Rear end plate of an 80 mm square servo motor: it locates the rear bearing and carries the encoder. Datum: joint with the frame, depths rearward, mm.

- Frame: bore 73.03; 2.0 dowel at (15.5, -36.5), 3.5 out. M3 x 60 tie screws from behind at (21, 35.5) and every 90°. Corners stay open for a key.
- Bearing: 28 x 8, depth 2 to 10. A tapped plate clamps its front, with three M2.5 x 6 from behind on a 41 circle, first at 90°.
- Encoder: sits at depth 6; centring bore 34.2, three M2.5 on a 53 circle from 30°, 2 mm peg at (12.5, -21.7). Its rotor, 24 across, starts at 12.
- Cover: M3 at the tie positions mirrored in x.
- Cable outlet: flat at y = 39.7, two M2 at x = ±8.3, depth 2; 8.6 port centred 2.5 ahead of the joint.
- Earth: M3 at (-29, 0).

Loads: 126 N radial, 157 N rearward. 20,000 yearly.

The bearing reaches to depth 10 but the encoder sits at 6, so the middle becomes a hub. It is 34 mm across, stands out to 11.5 and also centres the encoder. I die-cast the plate in A380, then turn spigot and bearing seat in one chucking so that they run true.

The seat is 28.01 mm with 3 mm of wall. A 1.5 mm shoulder takes the rearward load on the outer ring. The floor lies at 2.15, so the bearing stands 0.15 mm proud and the plate clamps the bearing first.

The spigot is 73.02 mm, 2 mm high, with a 2.2 mm hole for the dowel, which only sets the angle. The tie screws' heads sink 3.3 mm, below the encoder's face.

The edge is notched for its share of the cable port, so the lead is laid in as the bracket closes. The outlet's flat is milled from the spigot's axis to keep it level with the frame's.

The model, in build123d:

```python
"""Rear bracket. z = 0 is the face that meets the frame; liquid sealant closes this joint, up to the outlet's O-ring.

+z points forward, to the shaft's tip, so the brief's depths lie along -z.
A name that ends in _AT is a depth behind the motor's mounting face, which lies 62 ahead of the joint.
"""

from math import cos, radians, sin, tan
from build123d import *

SIZE = 80
HALF = SIZE / 2
RECESS, RECESS_R, EDGE_R = 14.5, 7, 1.2  # corner recesses: the key's way to the mounting screws
REAR_AT = 62
GASKET_AT = 68
REAR_THICK = GASKET_AT - REAR_AT
DRAFT = 1
LEAD_IN = 0.4
SCREW_X, SCREW_Y = 21, 35.5  # tie screws lie on one side of each recess, cover screws on the other
TIE_SCREWS = [(SCREW_X, SCREW_Y), (-SCREW_Y, SCREW_X), (-SCREW_X, -SCREW_Y), (SCREW_Y, -SCREW_X)]
COVER_SCREWS = [(-x, y) for x, y in TIE_SCREWS]
M3_CLEAR = 3.4
M25_CLEAR = 2.9
PRY_WIDTH, PRY_DEEP, PRY_HIGH = 7, 1.8, 1
DOWEL = (2, 8)
DOWEL_PLACE = (15.5, -36.5)
DOWEL_PLAY = 0.2
DOWEL_ROOM = 4
REAR_BORE = 73
REAR_WIDENING = 0.03
SPIGOT_PLAY = 0.01
REAR_SPIGOT_D = REAR_BORE + REAR_WIDENING - SPIGOT_PLAY
PORT_AT = 59.5
PORT_D = 8.6  # the frame's share is open toward the rear and this one toward the front, so that the power lead is laid in
OUTLET_SEAT, OUTLET_SEAT_PLAY, OUTLET_SEAT_R = HALF - 0.3, 0.3, 1.5
REAR_BEARING = (12, 28, 8, 17.1)  # 6001
REAR_BEARING_AT = 64
SEAT_PLAY = 0.01  # the middle of H7
REAR_SEAT_D = REAR_BEARING[1] + SEAT_PLAY
REAR_SPIGOT, REAR_POCKET_D = 2, 69
RETAINER_NIP = 0.15  # the bearing stands so far proud of the floor, and the retainer clamps its outer ring
FLOOR_AT = REAR_BEARING_AT + RETAINER_NIP
REAR_FLOOR, REAR_SHOULDER = FLOOR_AT - REAR_AT, REAR_BEARING_AT + REAR_BEARING[2] - REAR_AT
REAR_HUB_D, SHOULDER_D, SHOULDER_THICK = 34, 24, 1.5
REAR_HUB_END = REAR_SHOULDER + SHOULDER_THICK
TIE_HEAD_D, TIE_HEAD_DEEP, RETAINER_HEAD_DEEP = 6, 3.3, 0.5
RETAINER_PCD = 41
RETAINER_ANGLE = 90
EARTH_R = 29
OUTLET_TAP_DEEP = 4
POST_PCD = 53
POST_ANGLE = 30
PEG_PLAY = 0.2
BASE_PEG_R, BASE_PEG_ANGLE, BASE_PEG, BASE_PEG_ROOM = 25, 300, (2, 1.8), 2.2  # clocks the base on the rear bracket
OUTLET = (15, 21, 5)
OUTLET_SCREW = (-4.5, 8.3)


def polar(radius, angle):
    return radius * cos(radians(angle)), radius * sin(radians(angle))


def slope(angle):
    return tan(radians(angle))


def pattern(diameter, count, start):
    return [polar(diameter / 2, start + 360 * k / count) for k in range(count)]


RETAINER_SCREWS = pattern(RETAINER_PCD, 3, RETAINER_ANGLE)
POSTS = pattern(POST_PCD, 3, POST_ANGLE)
EARTH = (-EARTH_R, 0)
BASE_PEG_PLACE = polar(BASE_PEG_R, BASE_PEG_ANGLE)
OUTLET_SCREWS = [(OUTLET_SCREW[0], side * OUTLET_SCREW[1]) for side in (-1, 1)]


def rounded(corners, z=0, plane=Plane.XY):
    """An outline through corners (x, y) or (x, y, radius)."""
    with BuildSketch(plane.offset(z)) as outline:
        Polygon(*[corner[:2] for corner in corners], align=None)
        for x, y, *radius in corners:
            if any(radius):
                fillet(outline.vertices().sort_by_distance((x, y, 0))[0], *radius)
    return outline.sketch


def profile(*points):
    """Half of a round piece's section, as (radius, z)."""
    return rounded(points, plane=Plane.XZ)


def circles(places, diameter, z=0):
    with BuildSketch(Plane.XY.offset(z)) as holes:
        with Locations(*places):
            Circle(diameter / 2)
    return holes.sketch


def spun(corners, angle):
    c, s = cos(radians(angle)), sin(radians(angle))
    return [(x * c - y * s, x * s + y * c, radius) for x, y, radius in corners]


def repeated(corners, count, start=0):
    return [corner for k in range(count) for corner in spun(corners, start + 360 * k / count)]


FLAT = HALF - RECESS
BODY_CORNERS = repeated([(HALF, FLAT, EDGE_R), (FLAT, FLAT, RECESS_R), (FLAT, HALF, EDGE_R)], 4)


def pry_notches(z):
    with BuildSketch(Plane.XY.offset(z)) as notches:
        with GridLocations(SIZE, 0, 2, 1):
            RectangleRounded(2 * PRY_DEEP, PRY_WIDTH, 1)
    return notches.sketch


OUTLET_SEAT_WIDE, OUTLET_SEAT_AT = OUTLET[1] + 2 * OUTLET_SEAT_PLAY, PORT_AT - OUTLET[0] / 2 - OUTLET_SEAT_PLAY


def outlet_seat(origin_at):
    """The seat's outline on a piece whose z = 0 lies at that depth. It runs out at the rear."""
    with BuildSketch(Plane.XZ.offset(-OUTLET_SEAT)) as seat:
        with Locations((0, origin_at - OUTLET_SEAT_AT)):
            RectangleRounded(OUTLET_SEAT_WIDE, 2 * OUTLET[0], OUTLET_SEAT_R, align=(Align.CENTER, Align.MAX))
    return seat.sketch


def rear_port():
    with BuildSketch(Plane.XZ.offset(3 - REAR_POCKET_D / 2)) as port:
        with Locations((0, REAR_AT - PORT_AT)):
            Circle(PORT_D / 2)
    return port.sketch


seat, spigot = REAR_SEAT_D / 2, REAR_SPIGOT_D / 2
rim_root = REAR_POCKET_D / 2 - (REAR_SPIGOT + REAR_FLOOR) * slope(5)
with BuildPart() as bracket:
    extrude(rounded(BODY_CORNERS), amount=-REAR_THICK, taper=DRAFT)
    revolve(profile((0, REAR_SPIGOT), (spigot - LEAD_IN, REAR_SPIGOT), (spigot, REAR_SPIGOT - LEAD_IN), (spigot, 0), (REAR_HUB_D / 2, 0),
                    (REAR_HUB_D / 2, LEAD_IN - REAR_HUB_END), (REAR_HUB_D / 2 - LEAD_IN, -REAR_HUB_END), (0, -REAR_HUB_END)), Axis.Z)
    # Pocket, and the bearing seat (H7) with its shoulder
    revolve(profile((0, REAR_SPIGOT), (REAR_POCKET_D / 2, REAR_SPIGOT), (rim_root, -REAR_FLOOR), (seat + LEAD_IN, -REAR_FLOOR), (seat, -REAR_FLOOR - LEAD_IN),
                    (seat, -REAR_SHOULDER), (SHOULDER_D / 2, -REAR_SHOULDER), (SHOULDER_D / 2, -REAR_HUB_END), (0, -REAR_HUB_END)), Axis.Z, mode=Mode.SUBTRACT)
    extrude(rear_port(), amount=-HALF, mode=Mode.SUBTRACT)
    extrude(pry_notches(0), amount=-PRY_HIGH, taper=5, mode=Mode.SUBTRACT)
    for places, diameter, sunk in ((TIE_SCREWS, M3_CLEAR, TIE_HEAD_DEEP), (RETAINER_SCREWS, M25_CLEAR, RETAINER_HEAD_DEEP)):
        with Locations(*places):
            Hole(diameter / 2)
        extrude(circles(places, TIE_HEAD_D, -REAR_THICK), amount=sunk, mode=Mode.SUBTRACT)
    with Locations(*COVER_SCREWS, EARTH):
        Hole(3 / 2)
    with Locations(*POSTS):
        Hole(2.5 / 2)
    extrude(circles([DOWEL_PLACE], DOWEL[0] + DOWEL_PLAY), amount=-DOWEL_ROOM, mode=Mode.SUBTRACT)
    extrude(circles([BASE_PEG_PLACE], BASE_PEG[0] + PEG_PLAY, -REAR_THICK), amount=BASE_PEG_ROOM, mode=Mode.SUBTRACT)
    extrude(outlet_seat(REAR_AT), amount=-1, mode=Mode.SUBTRACT)
    with BuildSketch(Plane.XZ.offset(-OUTLET_SEAT)):
        with Locations(*[(y, REAR_AT - PORT_AT + x) for x, y in OUTLET_SCREWS]):
            Circle(2 / 2)
    extrude(amount=OUTLET_TAP_DEEP, mode=Mode.SUBTRACT)

result = bracket.part
```
